Ahead of an aileron the rear of the wing stands open over 675 mm, and a wall there must close it and carry the hinges. With x forward from the trailing edge, y from the aircraft's middle and z from the chord line, the room between the skins at x 66 reaches from about z −3.4 to 13.4; a rib's face bounds it at y 915, the winglet begins at y 1590, and the aileron's round nose turns as far forward as x 63.8. Six hinge lugs, 2 mm thick with 6 mm high shanks and 12 mm high feet, sit at z 4.6 and y 950, 1100, 1246, 1274, 1420 and 1570, each pulling with up to 12 N; two wings and 120 aircraft a year make 240.

The wall is one strip of 3 mm birch plywood, 675 mm long and about 17 mm high, cut by laser and varnished. In one piece it sets all six hinges in line, which separate brackets would leave to the assembler.

Its rear face stands at x 66, 2.2 mm clear of the aileron's nose. Top and bottom edges follow the skins with room for glue.

Each lug has a slot of 2.15 × 6.15 mm. The shank passes through it from the front, and the 12 mm foot cannot follow, so a pull on the hinge presses the foot against the wood and does not rely on glue alone. Between the skins, 12 N at mid-height bends the strip by 12 × 17/4 = 51 N mm, which is slight for this thickness.

The section is the same right through the thickness, so the strip turned round fits the other wing.

The part in CadQuery (millimetres):

```python
"""Rear web. Closes the wing ahead of the aileron and carries its hinges; centred on its own x = 0"""

import cadquery as cq

BOND = 0.15  # glue line
PLY = 3
ROOT_Y, TIP_Y, ROOT_CHORD, TIP_CHORD = 160, 1605, 376, 268
THICKNESS, CAMBER = 0.125, 0.035
SKIN = 0.5
SPIGOT = 15  # of the winglet
RIB_YS = (912, TIP_Y - SPIGOT - BOND - PLY)  # at each end of the aileron
AILERON_START = RIB_YS[0] + PLY
AILERON_CHORD = 56
AILERON_Z = 4.6
AILERON_Y = (AILERON_START + TIP_Y) / 2
AILERON_LUGS = (-310, -160, -14, 14, 160, 310)
WEB_X = AILERON_CHORD + 10
LUG_T = 2
LUG_R = 3
STATIONS = 12  # intervals along each long edge


def chord_at(y):
    return ROOT_CHORD + (TIP_CHORD - ROOT_CHORD) * (y - ROOT_Y) / (TIP_Y - ROOT_Y)


def bezier(a, b, c, d, t):
    s = 1 - t
    return a * s**3 + 3 * b * s**2 * t + 3 * c * s * t**2 + d * t**3


def web_z(y, side):
    """Height of the upper (side 1) or lower (-1) skin's inner surface at the web, WEB_X ahead of the trailing edge."""
    chord, wall = chord_at(y), SKIN + BOND
    if side > 0:
        crest, high = chord * (0.3 + CAMBER), chord * (THICKNESS / 2 + CAMBER)
    else:
        crest, high = chord * (0.3 - 3.6 * CAMBER), chord * (THICKNESS / 2 - 0.85 * CAMBER)
    tail = chord - crest
    low, up = 0.0, 1.0
    for _ in range(50):
        t = (low + up) / 2
        if bezier(crest, crest + 0.33 * tail, crest + 0.7 * tail, chord, t) < chord - WEB_X:
            low = t
        else:
            up = t
    # the two skins meet at the trailing edge
    return side * (bezier(high, high, 0.45 * high + SKIN / 2, SKIN, t) - wall)


web_start, web_end = AILERON_START, RIB_YS[1] + PLY
ys = [web_start + (web_end - web_start) * i / STATIONS for i in range(STATIONS + 1)]
lower = [(y, web_z(y, -1)) for y in ys]
upper = [(y, web_z(y, 1)) for y in reversed(ys)]

web = (
    cq.Workplane("YZ")
    .moveTo(*lower[0])
    .spline(lower[1:], includeCurrent=True)
    .lineTo(*upper[0])
    .spline(upper[1:], includeCurrent=True)
    .close()
    .pushPoints([(AILERON_Y + y, AILERON_Z) for y in AILERON_LUGS])
    .rect(LUG_T + BOND, 2 * LUG_R + BOND)
    .extrude(PLY / 2, both=True)
)

result = web
```
